- Removable cover for a control unit, itself sealed to IP66, on the moving arm of a lifting table. Service staff take it off; it keeps out splashes and hair.
- Datum: middle of the enclosure's base on the arm's face; x along the arm, y across it.
- The fixed half has a base and a back, the back's outer face at y = 45. Its lips at the ends and top span 206.4 mm in x and reach 83.5 mm high.
- Its base ends at y = -43.2. Threads for M4 are in the top lip at x = ±70, y = 31.
- The arm's front edge is at y = -45.
- As a loose metal part near wiring it needs its own M4 earth point.
- 1,500 a year.

It has to slip over three lips and still come off by hand, so it is a tray turned upside down: a top with a front and two ends, and an open back. Folded from 1.5 mm DC01, it measures 210 x 90 mm outside. That leaves 0.3 mm beside each end lip and brings its front flush with the arm's edge.

The walls are 84 mm deep from a top face 85 mm above the arm. The 1 mm gap means the lid seats on the top lip and does not scrape the arm's paint.

Two 4.5 mm holes take the M4 screws from above. A 4 mm hole near one end holds a pressed stud for the earth wire. The blank has square reliefs at the two front corners for folding. Left open, these let in splashes and hair: each 4 mm relief leaves a hole about 2.5 mm square straight into the box. So both corners are welded shut down to the lower edge and ground flush before coating, and the program draws them closed. What still creeps under the 1 mm gap meets a sealed control unit. The lid is laser cut, bent on the press brake, welded at those corners and powder coated as a separate piece.

The part in CadQuery (millimetres):

```python
"""Box lid, drawn upside down: outer face of the top on z = 0, walls rising, front at +y.

To place it from the enclosure's datum, turn it 180 degrees about x and raise it by BOX_H.
"""

import cadquery as cq

THIN = 1.5
BOX_L = 210
BOX_W = 90
BOX_H = 85
LID_SCREWS = [(-70, 31), (70, 31)]
EARTH_AT = (90, -28)
STUD_HOLE = 4


def block(length, width, height, radius):
    """Block on z = 0, its lower edges rounded at the front and both ends."""
    return (
        cq.Workplane("XY")
        .box(length, width, height, centered=(True, True, False))
        .faces("<Z")
        .edges("not <Y")
        .fillet(radius)
    )


def pan(length, width, t, height):
    """Folded sheet, floor on z = 0, inner radius t, open at -y.

    The blank's 4 mm corner reliefs are welded shut and ground flush.
    """
    hollow = block(length - 2 * t, width, height, t).translate((0, -t, t))
    return block(length, width, height, 2 * t).cut(hollow)


floor_top = cq.Workplane("XY", origin=(0, 0, THIN))

result = (
    pan(BOX_L, BOX_W, THIN, BOX_H - 1)
    .copyWorkplane(floor_top)
    .pushPoints([(x, -y) for x, y in LID_SCREWS])
    .hole(4.5, THIN)
    .copyWorkplane(floor_top)
    .pushPoints([(EARTH_AT[0], -EARTH_AT[1])])
    .hole(STUD_HOLE, THIN)
)
```
